- Closes the underside of a small servo and keeps its motor and circuit board from moving when dropped.
- Datum: centre of the joint face, z up. The case above is 40.5 × 20.2 with 1.1 mm walls and, round each screw, a column of 1.85 mm radius that fills the corner.
- Board: 29.6 × 16, with a tongue 9 wide to x -17.4; underside z -0.8. Its top bears against case posts at x 12.5, y ±6.2.
- Motor: x -10.35, 17 across, bearing on the board's top. Its can starts at z 0.3. A 4 mm tail passes through a 4.4 hole in the board to z -1.2.
- Solder tags at x -10.35, y ±5.5, and pins at x 7.4, y 0 and ±2, reach z -1.6.
- Lead: a soft flange 8.4 × 4.6 × 1.5 lies inside the +x wall, centred at z 1.2. Its neck, 5.4 × 2.7, leaves through a notch in the case; the cover's joint face closes the notch and squeezes the neck by 0.15.
- Four 1.7 mm screws on 35.5 × 15.2, heads 3.2 × 1.4, must not stand below the base.
- Dusty use; 100,000 a year.

A shallow tray 3 mm high with a 1.1 mm floor clears the soldered tags by 0.3 mm. It is injection moulded in glass-filled nylon, which is stiff enough to work as a clamp.

- A ring, 6.4 mm outside and 4.4 mm inside, stands under the motor. Two 4 × 1 mm ribs stand under the board's posts. All are 0.04 mm too tall, so the floor springs and presses as the screws close the joint.
- A lip 0.5 mm thick and 0.6 mm high locates the cover with 0.1 mm of play. Round the motor it would strike the can, so only two stubs remain there, on the end wall.
- The lip is also cut away for the lead's flange.
- The corners are solid under the screws. Heads sit 1.6 mm above the base plane, which leaves them 0.2 mm inside it and 1.4 mm of plastic to clamp.

The model, in build123d:

```python
"""Bottom cover, z up from the base; the joint face, the brief's datum, lies at z = 3."""

from typing import NamedTuple
from build123d import *

LENGTH, WIDTH, CORNER_R = 40.5, 20.2, 1.5  # at the lower seam
LOWER_SEAM = 3.0
BASE_DRAFT, BASE_R = 1.0, 0.4
CORNER_STEP, CORNER_STEP_W = 0.4, 4.6  # the base is relieved round each screw
LEAD_IN = 0.3


class Stage(NamedTuple):
    module: float
    pinion: int
    wheel: int
    shift: float  # added to the pinion, taken from the wheel
    face: float
    pinion_thinning: float  # backlash, in modules
    wheel_thinning: float

    @property
    def centres(self):
        return self.module * (self.pinion + self.wheel) / 2

    @property
    def ratio(self):
        return self.wheel / self.pinion


STAGE_1 = Stage(0.3, 9, 51, 0.4, 1.0, 0, 0.2)  # motor to first gear; here only the centre distance counts, which places the motor
STAGE_4 = Stage(0.5, 12, 33, 0.2, 4.5, 0.18, -0.1)  # third gear to output; likewise
OUTPUT_X = 9.9
MIDDLE_X = OUTPUT_X - STAGE_4.centres
MOTOR_X = MIDDLE_X - STAGE_1.centres
WALL, RIB_T, INNER_R, ROOT_R = 1.1, 1.0, 0.5, 0.3
LIP_T, LIP_H, LIP_PLAY, LIP_BEVEL = 0.5, 0.6, 0.1, 0.2
SCREW_X, SCREW_Y, COLUMN_R = 35.5, 15.2, 1.85
SCREW_HOLE_D = 1.9
HEAD_ROOM_D, HEAD_ROOM_DEPTH = 3.3, 1.6
LIP_END_X, LIP_STUB_L, LIP_STUB_SPAN = -6.5, 1.8, 8.8
BOARD_POST_X = 12.5
BOARD_POST_SPAN = 12.4
BOARD_REST_L, COVER_PRELOAD = 4.0, 0.04  # the bottom cover's floor springs by so much as the screws close the seam
MOTOR_L = 17.0
MOTOR_Z = 20.0
BOARD_T = 0.8
BOARD_TOP = MOTOR_Z - MOTOR_L
BOARD_Z = BOARD_TOP - BOARD_T
TAIL_HOLE_D = 4.4
FLANGE_W = 8.4


def level(z):
    return Plane.XY.offset(z)


def floor_of(part, z):
    """The part's widest level face at height z."""
    faces = [f for f in part.faces().filter_by(Plane.XY) if abs(f.center().Z - z) < 1e-4]
    return max(faces, key=lambda f: f.bounding_box().diagonal)


def rim(part, z):
    return floor_of(part, z).outer_wire().edges()


def roots(part, z):
    """The edges where ribs and bosses stand on the part's floor at height z."""
    return [edge for wire in floor_of(part, z).inner_wires() for edge in wire.edges()]


def case_outline(inset=0.0):
    with BuildSketch() as outline:
        RectangleRounded(LENGTH - 2 * inset, WIDTH - 2 * inset, CORNER_R - inset)
    return outline.sketch


def case_room(inset, corner_r=INNER_R):
    """The inside of the case in plan, with a screw column in each corner."""
    column = COLUMN_R + inset - WALL
    with BuildSketch() as room:
        Rectangle(LENGTH - 2 * inset, WIDTH - 2 * inset)
        with GridLocations(SCREW_X + 4 * column, SCREW_Y + 4 * column, 2, 2):
            RectangleRounded(6 * column, 6 * column, column, mode=Mode.SUBTRACT)
        corners = [v for v in room.vertices() if abs(v.X) > LENGTH / 2 - inset - 0.01 or abs(v.Y) > WIDTH / 2 - inset - 0.01]
        fillet(corners, corner_r)
    return room.sketch


def tray(inset, floor):
    """A shallow room of the case that opens upward."""
    with BuildPart() as room:
        extrude(level(floor) * case_room(inset), 2 * LOWER_SEAM)
        fillet(rim(room, floor), ROOT_R)
    return room.part


def seam_lip(z, inset, corner_r=INNER_R):
    """The lip that stands on a seam at height z and locates inside the next part's wall."""
    with BuildPart() as lip:
        extrude(level(z) * case_room(inset + LIP_PLAY, corner_r), LIP_H)
        chamfer(rim(lip, z + LIP_H), LIP_BEVEL)
    return lip.part


with BuildPart() as cover:
    extrude(level(LOWER_SEAM) * case_outline(), LOWER_SEAM, dir=(0, 0, -1), taper=BASE_DRAFT)
    fillet(rim(cover, 0), BASE_R)
    with BuildSketch():
        with GridLocations(LENGTH, WIDTH, 2, 2):
            RectangleRounded(2 * CORNER_STEP_W, 2 * CORNER_STEP_W, COLUMN_R)
    extrude(amount=CORNER_STEP, mode=Mode.SUBTRACT)
    add(seam_lip(LOWER_SEAM, WALL))
    add(tray(WALL + LIP_PLAY + LIP_T, WALL), mode=Mode.SUBTRACT)

    # round the motor only two stubs of the lip remain
    with Locations((LIP_END_X, 0, LOWER_SEAM)):
        Box(LENGTH, WIDTH, LIP_H, align=(Align.MAX, Align.CENTER, Align.MIN), mode=Mode.SUBTRACT)
    with BuildPart() as stubs:
        with BuildSketch(level(LOWER_SEAM)):
            with Locations((WALL + LIP_PLAY + LIP_T / 2 - LENGTH / 2, 0)), GridLocations(0, LIP_STUB_SPAN, 1, 2):
                Rectangle(LIP_T, LIP_STUB_L)
        extrude(amount=LIP_H)
        chamfer(stubs.edges().group_by(Axis.Z)[-1].group_by(Axis.X)[0], LIP_BEVEL)

    # room for the flange of the strain relief
    with Locations((LENGTH / 2 - WALL + LIP_PLAY, 0, WALL)):
        Box(2 * WALL, FLANGE_W + 2 * LEAD_IN, 2 * LOWER_SEAM, align=(Align.MAX, Align.CENTER, Align.MIN), mode=Mode.SUBTRACT)

    # a ring presses the board against the motor and the motor against its seat; two ribs clamp the board to its posts
    with BuildSketch(level(WALL)):
        with Locations((MOTOR_X, 0)):
            Circle(TAIL_HOLE_D / 2 + RIB_T)
            Circle(TAIL_HOLE_D / 2, mode=Mode.SUBTRACT)
        with Locations((BOARD_POST_X, 0)), GridLocations(0, BOARD_POST_SPAN, 1, 2):
            SlotOverall(BOARD_REST_L, RIB_T)
    extrude(amount=BOARD_Z + COVER_PRELOAD - WALL)
    fillet(roots(cover, WALL), ROOT_R)

    with Locations(-level(0)), GridLocations(SCREW_X, SCREW_Y, 2, 2):
        CounterBoreHole(SCREW_HOLE_D / 2, HEAD_ROOM_D / 2, HEAD_ROOM_DEPTH)

result = cover.part
```
